Please design the top plate of the stand under a small robot arm, 1,500 a year. Datum: centre of the plate's top face, in mm.

The arm's cast foot, 150 square, sits on top. Its four M10 bolts come down at (±60, ±60) and reach 14 below the face. A round 6 mm pin at (0, −68) and a diamond pin at (0, 68) locate it. The diamond pin has a collar, 7.5 across and 1 high, which must not hold the foot off. Underneath is a square steel tube, 100 outside with a 4 wall, closed at its other end.

If the arm runs into its end stop, the foot twists the plate with 2.2 kN m for a moment. The hall is dry. The plate is machined on the finished stand, in a vise that opens to 150.

The plate has to weld to a steel tube, hold threads and give the foot a flat seat. Mild steel S235 does all three. The outline is laser-cut, and the seat is faced after welding, since the weld pulls it out of flat. It ends up 11.5 mm thick.

The twist comes to 2,200 / (4 × 0.085) = 6.5 kN at each bolt. The bolts have play in the foot, so friction under it has to carry this, helped by the two pins. That needs tight bolts, so they get the plate's whole thickness of thread. The M10 threads go right through, so the bolts may stick out below, beside the tube.

At 149 mm square it just enters the vise. The pin holes are 0.02 mm under 6, to keep the pins by a press fit. The one for the diamond pin has a counterbore 7.8 across and 1.1 deep, which swallows the collar. A 60 mm opening in the middle vents the tube while it is welded shut.

The model, in build123d:

```python
"""Stand plate. Its underside lies on z = 0; the top face, the brief's datum, is at z = 11.5."""

from build123d import *

PIN_SEAT = (1.8, 1.1)
PRESS = 0.02  # comes off the hole that keeps a dowel
STAND_T = 11.5
STAND_R = 4
STAND_PLATE = 149  # just under the foot's size, so that the vise takes it
STAND_VENT = 60  # vents the tube during welding
FOOT_BOLTS = [(x, y) for x in (-60, 60) for y in (-60, 60)]
FOOT_DOWELS = [(0, -68), (0, 68)]
FOOT_DOWEL = 6
UP = (Align.CENTER, Align.CENTER, Align.MIN)


def rod(d, z0, z1, mode=Mode.ADD):
    with Locations((0, 0, min(z0, z1))):
        Cylinder(d / 2, abs(z1 - z0), align=UP, mode=mode)


def bore(d, z0, z1):
    rod(d, z0, z1, Mode.SUBTRACT)


def stand_plate_outline():
    with BuildSketch() as outline:
        RectangleRounded(STAND_PLATE, STAND_PLATE, STAND_R)
        Circle(STAND_VENT / 2, mode=Mode.SUBTRACT)
    return outline.sketch


with BuildPart() as plate:
    extrude(stand_plate_outline(), STAND_T)
    with Locations(*FOOT_BOLTS):
        bore(10, 0, STAND_T)
    with Locations(*FOOT_DOWELS):
        bore(FOOT_DOWEL - PRESS, 0, STAND_T)
    with Locations(FOOT_DOWELS[1]):
        bore(FOOT_DOWEL + PIN_SEAT[0], STAND_T - PIN_SEAT[1], STAND_T)

result = plate.part
```
